This column holds up the right end of the robot's bridge. Datum: inner face x 0, front edge y 0, foot z 0.

- Base, against the inner face up to z 136: M8 at y 27, 78, z 25.5, 121.5; 6 mm dowels at y 52, z 42, 105.
- Beam, on top at z 422: M8 at x 9, y 60.5, 87.5; dowel at y 74.
- Monitor arm, against the outer face at x 37 with the 3 mm cover clamped between: M6 at (y, z) 12, 290; 97, 290; 49, 258; 97, 258; 6 mm dowels at 30, 290 and 97, 274.
- Cover, same face, 105 mm wide: M3 at y 7.5, 97.5, z 8, 188, 348.
- The left column mirrors this one and carries leads, so keep a way of 12 × 30 mm from a 25 mm port at y 72, z 73 to the top.

Loads: 170 N down and 30 N sideways from the beam; from the arm 220 N, 208 mm out, with 52 N·m tipping forward or outward. 300 a year.

Three faces must be true to each other, so the column is milled from 6061-T6 bar, 37 × 105 × 422 mm.

Two pockets, 24 mm deep, open to the outside. They take out 24 × 75 × 304 mm³, or 1.5 kg. A 13 mm web stays against the base, with the M8 heads inside the pocket, and 15 mm rims stay at both edges.

With the beam keeping the head upright, 30 N moves it 30 × 300³ / (12 × 69 000 × 215 000) = 0.005 mm. Swung outward, the arm bends it with 98 N·m, or 11 MPa.

Between the pockets a band 74 mm high stays solid for the arm's threads. The top 29 mm is solid for the beam's 18 mm deep M8 threads. The lead way is a groove 15 mm deep and 33 mm wide, from y 57 to 90. It passes between the arm's screws at y 49 and 97.

The part in build123d (millimetres):

```python
"""Right column."""

from build123d import *

def grid(us, vs):
    return [(u, v) for u in us for v in vs]


def pair(half, middle=0):
    return (middle - half, middle + half)


def shifted(points, du=0, dv=0):
    return [(u + du, v + dv) for u, v in points]


PITCH = {3: 0.5, 4: 0.7, 5: 0.8, 6: 1, 8: 1.25, 12: 1.75}
TAP_DRILL = {3: 2.5, 4: 3.3, 5: 4.2, 6: 5, 8: 6.8, 12: 10.2}
CLEAR = {3: 3.4, 4: 4.5, 5: 5.5, 6: 6.6, 8: 9, 12: 13}
TIGHT, SLIP, LEAD_IN = -0.02, 0.03, 0.5
BASE_HALF = 255
T_SLOTS = (25.5, 121.5)
SIDE_WEBS = (42, 105)  # heights of the base's solid webs, which take the dowels
COLUMN_T = 37
COLUMN_W = 105
COLUMN_H = 422
COLUMN_WEB, COLUMN_RIM = 13, 15
COLUMN_POCKETS = ((15, 236), (310, 393))
COLUMN_SCREWS, COLUMN_DOWELS = grid((27, 78), T_SLOTS), grid([52], SIDE_WEBS)
COLUMN_PORT, PORT_D = (72, 73), 25  # cable port
COLUMN_COVER_SCREWS = grid((7.5, 97.5), (8, 188, 348))
ARM_SCREWS, ARM_DOWELS = [(12, 290), (97, 290), (49, 258), (97, 258)], [(30, 290), (97, 274)]
BEAM_BOLT_X, BEAM_BOLTS, BEAM_DOWEL = 264, (17.5, 44.5), 31
DUCT_X, DUCT_H = 277, (15, 48)  # cable duct through column and beam
FACING = {"+X": Rot(0, 90, 0), "-X": Rot(0, -90, 0), "+Y": Rot(-90, 0, 0), "-Y": Rot(90, 0, 0), "+Z": Rot(0, 0, 0), "-Z": Rot(180, 0, 0)}
CUT = Mode.SUBTRACT
BELOW = (Align.CENTER, Align.CENTER, Align.MAX)


def spots(side, at, points=((0, 0),)):
    k = "XYZ".index(side[1])
    return [Pos(*p[:k], at, *p[k:]) * FACING[side] for p in points]


def span(size):
    """A (from, to) pair, or a width about zero."""
    return sorted(size) if isinstance(size, tuple) else pair(size / 2)


def block(x, y, z, mode=Mode.ADD):
    spans = [span(s) for s in (x, y, z)]
    with Locations(tuple(s[0] for s in spans)):
        Box(*(b - a for a, b in spans), align=Align.MIN, mode=mode)


def panel(u, v, r=0, points=((0, 0),)):
    """Sketch of rectangles with corner radius r."""
    (u0, u1), (v0, v1) = span(u), span(v)
    with BuildSketch() as sketch:
        with Locations(*shifted(points, (u0 + u1) / 2, (v0 + v1) / 2)):
            RectangleRounded(u1 - u0, v1 - v0, r) if r else Rectangle(u1 - u0, v1 - v0)
    return sketch.sketch


def along(axis, size, sketch, mode=Mode.ADD):
    """Extrudes a sketch along an axis; the sketch's coordinates are the other two."""
    start, end = span(size)
    plane = {"X": Plane.YZ.offset(start), "Y": Plane.XZ.offset(-end), "Z": Plane.XY.offset(start)}[axis]
    extrude(plane * sketch, end - start, dir=plane.z_dir, mode=mode)


def drilled(side, at, d, depth, points=((0, 0),)):
    with Locations(*spots(side, at, points)):
        Cylinder(d / 2, depth, align=BELOW, mode=CUT)


def coned(side, at, d, mouth, points):
    with Locations(*spots(side, at, points)):
        Cone(d / 2, mouth / 2, (mouth - d) / 2, align=BELOW, mode=CUT)


def seat(side, at, d, depth, points=((0, 0),)):
    """A reamed or bored hole with its lead-in."""
    drilled(side, at, d, depth, points)
    coned(side, at, d, d + 2 * LEAD_IN, points)


def tapped(side, at, m, depth, points):
    """A blind thread; its core hole goes three pitches deeper. Through threads are drilled() at the major diameter."""
    drilled(side, at, m, depth, points)
    drilled(side, at, TAP_DRILL[m], depth + 3 * PITCH[m], points)


def dowelled(side, at, d, depth, points, fit=TIGHT):
    """A blind seat for a dowel, with room for the reamer's chips."""
    seat(side, at, d + fit, depth, points)
    drilled(side, at, d - 0.2, depth + 1.5, points)


def plain_column():
    bolts = [(BEAM_BOLT_X - BASE_HALF, COLUMN_W - h) for h in BEAM_BOLTS]
    with BuildPart() as part:
        block((0, COLUMN_T), (0, COLUMN_W), (0, COLUMN_H))
        for pocket in COLUMN_POCKETS:
            along("X", (COLUMN_WEB, COLUMN_T), panel((COLUMN_RIM, COLUMN_W - COLUMN_RIM), pocket, 8.5), CUT)
        block((DUCT_X - BASE_HALF, COLUMN_T), tuple(COLUMN_W - h for h in DUCT_H), (COLUMN_PORT[1], COLUMN_H), CUT)
        drilled("-X", 0, CLEAR[8], COLUMN_WEB, COLUMN_SCREWS)
        seat("-X", 0, 6 + SLIP, COLUMN_WEB, COLUMN_DOWELS)
        drilled("-X", 0, PORT_D, COLUMN_WEB, [COLUMN_PORT])
        tapped("+X", COLUMN_T, 3, 7, COLUMN_COVER_SCREWS)
        tapped("+Z", COLUMN_H, 8, 18, bolts)
        dowelled("+Z", COLUMN_H, 6, 10, [(BEAM_BOLT_X - BASE_HALF, COLUMN_W - BEAM_DOWEL)])
    return part.part


with BuildPart() as part:
    add(plain_column())
    tapped("+X", COLUMN_T, 6, 16, ARM_SCREWS)
    dowelled("+X", COLUMN_T, 6, 10, ARM_DOWELS)

result = part.part
```
